Four posts keep the deck and the top plate of a small quadcopter 25 mm apart, two at the nose and two at the tail. That makes 48,000 a year of one kind.

Take the post's lower end as zero. An M3 screw enters there by 5 mm, and another enters the upper end, at 25 mm, by 5.5 mm. Both are taken out for repairs and must go back in without damage to the thread.

At the tail a soft moulded sleeve slides down over the post. Its bore narrows from 6.1 mm at the foot to 5.6 mm at the top, 24.8 mm up. In a hard pull-up the top plate presses down with 58 N in all; assume that one post may get the whole of it. Every gram counts, and the aircraft works outdoors.

Repeated screwing asks for a metal thread, and low mass for aluminium, so the post is turned from 6061-T6 bar and tapped at both ends. The threads are 7 mm deep for screws that enter by 5 and 5.5 mm, so neither screw bottoms before it clamps. The tap drill goes 1.5 mm deeper.

The ends are 5.5 mm across, which passes the sleeve's narrowest bore with 0.1 mm to spare. They keep that diameter for 6.5 mm, round most of the thread. Between them the post narrows to a 4.4 mm waist, which saves about 0.2 g.

The weakest section is where the drill's end reaches into the waist: 4.4 mm outside and 2.5 mm inside, or 10.3 mm². With all 58 N on one post that is under 6 MPa. Both ends are alike, so the post can't go in the wrong way up. Small chamfers break the outer end edges. At a sharp mouth, a screw that goes back in askew can bruise the first turn of the thread, so both mouths are countersunk at 90° to 3.2 mm across. That takes 0.35 mm of the 5 mm by which the lower screw enters.

The part in FreeCAD (millimetres):

```python
"""Long standoff."""

import FreeCAD as App
import Part
from FreeCAD import Vector

BODY_H = 25  # between deck and top plate
M3 = 3
POST_D, POST_WAIST, POST_END, POST_TAP = 5.5, 4.4, 6.5, 7
LEAD_IN = 0.3
TAP_MOUTH = 3.2  # across the countersink of each thread


def turned(profile):
    """Revolves the corners (radius, height) about z."""
    points = [Vector(x, 0, z) for x, z in profile]
    section = Part.Face(Part.makePolygon(points + points[:1]))
    return section.revolve(Vector(0, 0, 0), Vector(0, 0, 1), 360)


def standoff_profile(length):
    r, waist = POST_D / 2, POST_WAIST / 2
    half = [(r - LEAD_IN, 0), (r, LEAD_IN), (r, POST_END), (waist, POST_END + 1.5)]
    return half + [(x, length - z) for x, z in reversed(half)]


length = BODY_H

post = turned([(0, 0), *standoff_profile(length), (0, length)])
for z, way in ((0, 1), (length, -1)):
    base, axis = Vector(0, 0, z), Vector(0, 0, way)
    post = post.cut(Part.makeCylinder(M3 / 2, POST_TAP, base, axis))
    post = post.cut(Part.makeCylinder(1.25, POST_TAP + 1.5, base, axis))  # tap drill
    post = post.cut(Part.makeCone(TAP_MOUTH / 2, 1.25, TAP_MOUTH / 2 - 1.25, base, axis))  # 90 degree countersink

result = post
Part.show(result)
```
